- Carries a 7.5 kg battery in a small frame at the back of a ride-on vehicle.
- Datum: the battery's centre, x across, y to the rear. The battery is a stiff case, 354 by 124 mm, with M6 threads underneath at (±130, ±40).
- The frame of 30 mm bars stands above, 420 by 190 mm outside. M8 screws come up through the floor into it at x = ±195, y = -45, -5 and 80.
- Two chassis tubes, 40 mm wide and centred on x = ±190, support it from below as far as y = 15, and a third runs across between them from y = -25 to 15; behind that it hangs free.
- The vehicle may pitch 35 degrees in a hard stop.
- Indoors, one a year.

The battery's case is stiff, and the cross tube passes right under its middle. Its ends also reach 7 mm over the side tubes, so the floor mainly has to hold it in place rather than bridge a gap. A flat 2 mm sheet of aluminium 6061 does that and keeps the frame low.

I cut it to the frame's own outline, 420 by 190 mm with 3 mm corners, so no edge stands out. Six 9 mm holes take the M8 screws: four clamp the sheet between frame and tubes, and the two at y = 80 hold up the free rear edge. Four 6.6 mm holes let M6 screws hold the battery from below, which keeps it from sliding when the vehicle pitches. Everything is laser-cut in one go.

The part in CadQuery (millimetres):

```python
"""Tail floor. Here y counts from the vehicle's centre, so the battery's centre lies at y = 725."""

import cadquery as cq

BAR = 30
TAIL_X, TAIL_Y, TAIL_FLOOR_T, TAIL_BOLT_Y = 195, (645, 805), 2, (680, 720)
BATTERY_SCREWS = (260, 80)
TAIL_MID_Y = sum(TAIL_Y) / 2
SIDES = (-1, 1)


result = (
    cq.Workplane("XY", origin=(0, TAIL_MID_Y, 0))
    .box(2 * TAIL_X + BAR, TAIL_Y[1] - TAIL_Y[0] + BAR, TAIL_FLOOR_T, centered=(True, True, False))
    .edges("|Z")
    .fillet(3)
    .faces(">Z")
    .workplane(origin=(0, 0, TAIL_FLOOR_T))
    .pushPoints([(side * TAIL_X, y) for side in SIDES for y in (*TAIL_BOLT_Y, TAIL_Y[1])])
    .hole(9)
    .faces(">Z")
    .workplane(origin=(0, TAIL_MID_Y, TAIL_FLOOR_T))
    .rarray(*BATTERY_SCREWS, 2, 2)
    .hole(6.6)
)
```
